At either end of a pallet rack the last post carries load rails on one side only, and this arm joins one rail to it. Measured from the middle of the 75 mm wide post, the rail's centre lies 222 mm out; the rail is 40 mm wide and 60 mm high, and butts squarely against the arm's back. It brings down 2.5 kN. A crane passes in front, so the arm may stand no more than 15 mm out from the post's face, and nothing may rise above the rail's top. We use 3,360 a year, indoors.

This is a short cantilever in a thin space, so I stand a flat bar on edge: S235, 60 x 10, sawn to 287.5 mm and welded across the post's face.

The load acts 222 - 37.5 = 184.5 mm from the post's side. That makes 0.46 kN m, and 77 MPa in a section 60 high. Laid flat, the same bar would see about 460 MPa and yield.

The height of 60 matches the rail, so their tops are flush. The 10 mm thickness keeps within the 15 allowed.

The arm covers the post's full width, which gives the longest weld, and stops at the post's far edge because nothing hangs there. At the other end it runs 8 mm past the rail to carry the weld. It needs no holes.

The part in FreeCAD (millimetres):

```python
"""End arm, drawn lying down: x runs from the post's middle toward the rail, the height lies along y, and z = 0 is the post's face."""

import FreeCAD as App
import Part
from FreeCAD import Vector

POST = 75
LOAD_ARM_H = 60
LOAD_ARM_T = 10
LOAD_ARM_REACH = 250

behind = POST / 2

result = Part.makeBox(LOAD_ARM_REACH + behind, LOAD_ARM_H, LOAD_ARM_T, Vector(-behind, -LOAD_ARM_H / 2, 0))
Part.show(result)
```
